Design one side of a drone's sprung landing leg. Take the hinge pin as the datum; the hinge fitting, made to suit, ends 40 mm outward of it. The leg's middle plane is 200 mm to one side, where the opposite side piece joins yours at the foot. With the leg down, the ground is 716 mm below the pin, and the foot's line is 968 mm out. Dampers act on a cross member whose axis is 538 mm out and 42 mm down. The leg swings up 10 degrees, under a frame tube whose underside is 154 mm above the pin at 278 to 318 mm out. In a landing the foot pushes up with 1.73 kN on your side. With a stay fitted, I estimate 440 N m of bending at the damper member. Joints are welded, then aged. We make 20 a year.

The damper member sits almost level with the hinge, and the foot is far below. A straight leg would pass well under the dampers, so the rail runs outward first and drops after that.

It is one 6061 tube with three bends of 110 mm radius. It rises at 4 degrees to a knee 453 mm out, falls at 41 degrees, stands upright above the foot and turns in along the ground to the middle plane. There it meets its opposite, so the foot is a smooth loop without an end to dig in.

Bending at the damper member sets the wall. A 40 x 5 tube has 4295 mm³, so 440 N m gives 102 MPa. With a 2.5 mm wall it would be 169 MPa, right at the 170 MPa where aged tube yields beside a weld. Raised by 10 degrees, the rail still clears the frame tube by more than 50 mm. A 3 mm hole near the hinge end vents it.

CAD program (CadQuery, mm):

```python
"""Right rail. The origin is on the ground under the drone's middle, x outward and z up; this rail's hinge pin is at (761.9, -200, 715.6)."""

import math
import cadquery as cq

Y = cq.Vector(0, 1, 0)
Z = cq.Vector(0, 0, 1)


def sin(degrees):
    return math.sin(math.radians(degrees))


def cos(degrees):
    return math.cos(math.radians(degrees))


def tan(degrees):
    return math.tan(math.radians(degrees))


def slope(degrees):
    """The direction that runs outward and rises at this angle."""
    return cq.Vector(cos(degrees), 0, sin(degrees))


HEAVY_TUBE = (40, 5)
BEND_R = 110
BREATHER_D, BREATHER_AT = 3, 50  # lets the air out of each tube in welding and ageing
LOW_Z = 712
INNER_FACE = 710
ROOT_REACH = 52
FORK_SHOULDER = 40
LEG_Y = 200
THIGH_RISE, SHIN_FALL = 4, 41
KNEE_X, ANKLE_X = 1215, 1730


def at_x(a, b, x):
    return a + (b - a) * ((x - a.x) / (b.x - a.x))


def other_side(point):
    return cq.Vector(point.x, -point.y, point.z)


LEG_PIN = cq.Vector(INNER_FACE, LEG_Y, LOW_Z) + slope(THIGH_RISE) * ROOT_REACH
KNEE = at_x(LEG_PIN, LEG_PIN + slope(THIGH_RISE), KNEE_X)
ANKLE = at_x(KNEE, KNEE + slope(-SHIN_FALL), ANKLE_X)
HEEL = cq.Vector(ANKLE_X, LEG_Y, HEAVY_TUBE[0] / 2)
LEFT_RAIL = [LEG_PIN + slope(THIGH_RISE) * FORK_SHOULDER, KNEE, ANKLE, HEEL, HEEL - Y * LEG_Y]
RIGHT_RAIL = [other_side(point) for point in LEFT_RAIL]


def breather(tube, start, way):
    """Where a tube that runs from start along way is pierced, and the outward direction there."""
    out = way.cross(Z).normalized()
    return start + way * BREATHER_AT + out * (tube[0] / 2), out


def bends(points, radius=BEND_R):
    """The start, middle and end of the bend at each corner of a path."""
    found = []
    for before, corner, after in zip(points, points[1:], points[2:]):
        into, out = (corner - before).normalized(), (after - corner).normalized()
        angle = math.degrees(into.getAngle(out))
        leg = radius * tan(angle / 2)
        middle = corner + (out - into).normalized() * (radius / cos(angle / 2) - radius)
        found.append((corner - into * leg, middle, corner + out * leg))
    return found


tube = HEAVY_TUBE
points = RIGHT_RAIL

edges = []
here = points[0]
for start, middle, end in bends(points):
    edges.append(cq.Edge.makeLine(here, start))
    edges.append(cq.Edge.makeThreePointArc(start, middle, end))
    here = end
edges.append(cq.Edge.makeLine(here, points[-1]))
path = cq.Wire.assembleEdges(edges)

way = (points[1] - points[0]).normalized()
rail = (
    cq.Workplane(cq.Plane(origin=points[0], xDir=Y, normal=way))
    .circle(tube[0] / 2)
    .circle(tube[0] / 2 - tube[1])
    .sweep(path)
)

at, out = breather(tube, points[0], way)
hole = (
    cq.Workplane(cq.Plane(origin=at, xDir=way, normal=out))
    .circle(BREATHER_D / 2)
    .extrude(tube[1] + 2, both=True)
)

result = rail.cut(hole)
```
